A radio receiver of 25 g sits in a shallow pocket on the side of a robotic fish and needs something to stop it falling out. Its outer face is 17 mm wide and 37 mm high. Two posts stand flush with that face, both 13 mm ahead of its middle, one 3.5 mm above and one 7.5 mm below, each with an M3 thread. A fixed strut, 4.5 mm thick at this level, runs outward 11 mm above the upper post. The receiver must come out without tools, and at most one small piece may come loose with it. Rough handling may throw it outward with ten times its weight, 2.5 N. We make one robot, used dry and indoors.

Two posts on one side suggest a small gate. I cut a flat plate of 3 mm black acetal by laser, 25.5 × 21 mm, with two 3.2 mm holes. The upper screw stays in and is the pivot; with the thumb screw out of the lower hole, the plate swings down and forward by a quarter turn, clear of the receiver. Upward, the strut would stop it too soon.

The plate covers the full 17 mm width of the receiver, but only 21 mm of height, which is enough to hold it and keeps the swing short. Posts and receiver are flush, so a flat plate touches both without squeezing the case. The load is small: 2.5 N at 13 mm from the posts gives 33 / (14.6 × 3² / 6), about 1.5 MPa, across the two holes. The corners are rounded at 3 and 4 mm, because fingers work here.

The model, in CadQuery:

```python
"""Keeper. X runs ahead, Y up and Z outward; the middle of the receiver's outer face lies at (56.5, 66.5, 0)."""

import cadquery as cq

CLEAR = {2: 2.2, 2.5: 2.7, 3: 3.2, 4: 4.3}
STRUT_X, STRUT_Z = 69.5, 81
POST_ZS = (70, 59)
KEEPER_T = 3
KEEPER = [(48, 53, 3), (STRUT_X + 4, 53, 3), (STRUT_X + 4, POST_ZS[0] + 4, 4), (48, POST_ZS[0] + 4, 3)]  # it swings clear of the receiver about its upper screw
STRUT_HOLES = [(STRUT_X, z) for z in (STRUT_Z, *POST_ZS)]


keeper = cq.Workplane("XY").polyline([corner[:2] for corner in KEEPER]).close().extrude(KEEPER_T)
for x, y, radius in KEEPER:
    keeper = keeper.edges("|Z").edges(cq.selectors.NearestToPointSelector((x, y, KEEPER_T / 2))).fillet(radius)

keeper = (
    keeper.faces(">Z")
    .workplane(origin=(0, 0, 0))
    .pushPoints(STRUT_HOLES[1:])
    .hole(CLEAR[3])
)

result = keeper
```
